- Passes a disc spring's force to the outer rings of a bearing pair in a screw compressor's air end.
- Datum: the free face of the outer ring, 52 outside and 44 inside; distances run away from the bearing.
- The bearing's seat, 53 in bore, ends at 3.5. From 3.9 a cover continues with a bore of 56 and a flat floor at 11.9.
- The shaft's locknut, 38 in diameter, turns inside. The shaft's end reaches 9.5.
- Disc spring: 50 × 25.4, pressed to a height of 1.9 against the cover's floor, where it gives 1.4 kN. Its outer edge bears on this part, which must also centre it.
- Oil at about 100 °C arrives round the outside, in the cover's bore, and has to reach the bearing. The part may settle at any angle.
- 400 a year.

Bearing face to cover floor is 11.9, and the spring takes 1.9, so the ring carries it at exactly 10. That length sets the spring's force; the rest is clearance.

- **Outside 52.8:** 0.2 of play in the seat, so the ring slides and the whole force reaches the bearing.
- **Bore 44:** it presses on the outer ring alone, at 1,400 N / 603 mm² = 2.3 MPa, and clears the locknut by 3 all round.
- **Lip 1 high, 50.4 inside:** it centres the spring and stays 0.9 short of the cover.
- **Four radial holes of 4:** they open 6 from the bearing, inside the cover's wider bore, so oil gets in whichever way the ring has turned.

It is turned from C45 in plain steps, and the holes are drilled afterwards.

The model, in build123d:

```python
"""Male thrust ring."""

from collections import namedtuple
from build123d import *

X, Y, Z, ORIGIN = Vector(1, 0, 0), Vector(0, 1, 0), Vector(0, 0, 1), Vector(0, 0, 0)
CAST_R = 3
CENTRES = 63
MALE_LOBES = 4
FEMALE_LOBES = 5
MALE_PITCH_R = CENTRES * MALE_LOBES / (MALE_LOBES + FEMALE_LOBES)
FEMALE_PITCH_R = CENTRES - MALE_PITCH_R
ADDENDUM = 14.5
DEDENDUM = 1.5
FEMALE = Vector(0, -CENTRES, 0)
MALE_BEARING, FEMALE_BEARING = (25, 52, 15), (20, 47, 14)  # NU205 and 7205; NU204 and 7204
ROTOR_LINES = [(ORIGIN, 2 * (MALE_PITCH_R + ADDENDUM), MALE_BEARING), (FEMALE, 2 * (FEMALE_PITCH_R + DEDENDUM), FEMALE_BEARING)]
RACE = 8
SHIM_T, THRUST_RELIEF = 0.5, 1  # the seat is this much wider round the pair, so the rollers alone take the radial load
DISC_SPRINGS = [(50, 25.4), (45, 22.4)]
DISC_SPRING_H = 1.9
THRUST_RING_PLAY, THRUST_RING_LIP, SPRING_PLAY = 0.2, 1, 0.4  # the lip centres the spring
OUTLET_SEAT = -12
FLANGE_L = 61
GASKET_SHUT = 0.4
COVER_RECESS = 8


def seat(at, way=Z, across=None):
    """The place whose z axis points along way, and whose x axis along across."""
    way = Vector(way)
    return Location(Plane(origin=at, z_dir=way, x_dir=across or (Y if abs(way.X) > 0.5 else X - way * way.X)))


def rod(d, at, way, length, mode=Mode.ADD):
    """A cylinder from a point, or from each of a list of points."""
    with Locations(*[seat(p, way) for p in (at if isinstance(at, list) else [at])]):
        Cylinder(d / 2, length, align=(Align.CENTER, Align.CENTER, Align.MIN), mode=mode)


def drill(d, at, way, depth):
    rod(d, at, way, depth, Mode.SUBTRACT)


def turned(profile, at=ORIGIN, way=Z, mode=Mode.ADD, rounded=()):
    """A profile of (radius, height), revolved about an axis; the corners with the numbers in rounded get a casting's radius."""
    with BuildSketch(Plane(seat(at, way) * Plane.XZ.location)) as half:
        Polygon(*profile, align=None)
        for k in rounded:
            fillet(half.vertices().sort_by_distance(profile[k])[0], CAST_R)
    revolve(half.sketch, Axis(at, way), mode=mode)


def stepped(start, *steps, bore=0):
    """The profile of a stepped round: each step is (diameter, height at which it ends)."""
    profile = [(bore / 2, start)]
    for d, end in steps:
        profile += [(d / 2, start), (d / 2, end)]
        start = end
    return profile + [(bore / 2, start)]


Holes = namedtuple("Holes", "places way steps pointed")


def holes(at, way, *steps, pointed=False):
    """Like holes at a point or a list of points; each step is (diameter or thread, depth from the mouth)."""
    return Holes([Vector(p) for p in (at if isinstance(at, list) else [at])], way, steps, pointed)


def drilled(table):
    """Cuts the holes of a table."""
    for places, way, steps, pointed in table.values():
        profile = stepped(0, *((size[0] if isinstance(size, tuple) else size, depth) for size, depth in steps))
        r, depth = profile[-2]
        with Locations(*[seat(p, way) for p in places]):
            add(round_part([*profile[:-1], (0, depth + 0.6 * r * pointed)]), mode=Mode.SUBTRACT)


THRUST_RINGS = [(outside + THRUST_RELIEF - THRUST_RING_PLAY, outside - RACE, FLANGE_L + GASKET_SHUT + COVER_RECESS - DISC_SPRING_H + OUTLET_SEAT - 3 * width - SHIM_T, spring + SPRING_PLAY)
                for (*_, (_, outside, width)), (spring, _) in zip(ROTOR_LINES, DISC_SPRINGS)]  # outside, bore, length, the spring's seat


def thrust_ring_holes(outside):
    """They let the oil through from the cover's bore, however the ring is turned."""
    return {f"oil hole {k}": holes(way * -outside / 2 - Z * 4, way, (4, RACE), pointed=True) for k, way in enumerate((X, Y, -X, -Y), 1)}


def thrust_ring(outside, bore, length, spring_seat):
    """It reaches past the locknut from the disc spring, on z = 0, to the outer ring of the thrust pair."""
    with BuildPart() as ring:
        turned(stepped(-length, (outside, THRUST_RING_LIP), bore=bore))
        drill(spring_seat, ORIGIN, Z, THRUST_RING_LIP)
        drilled(thrust_ring_holes(outside))
    return ring.part


def round_part(profile, rounded=()):
    with BuildPart() as part:
        turned(profile, rounded=rounded)
    return part.part


result = thrust_ring(*THRUST_RINGS[0])
```
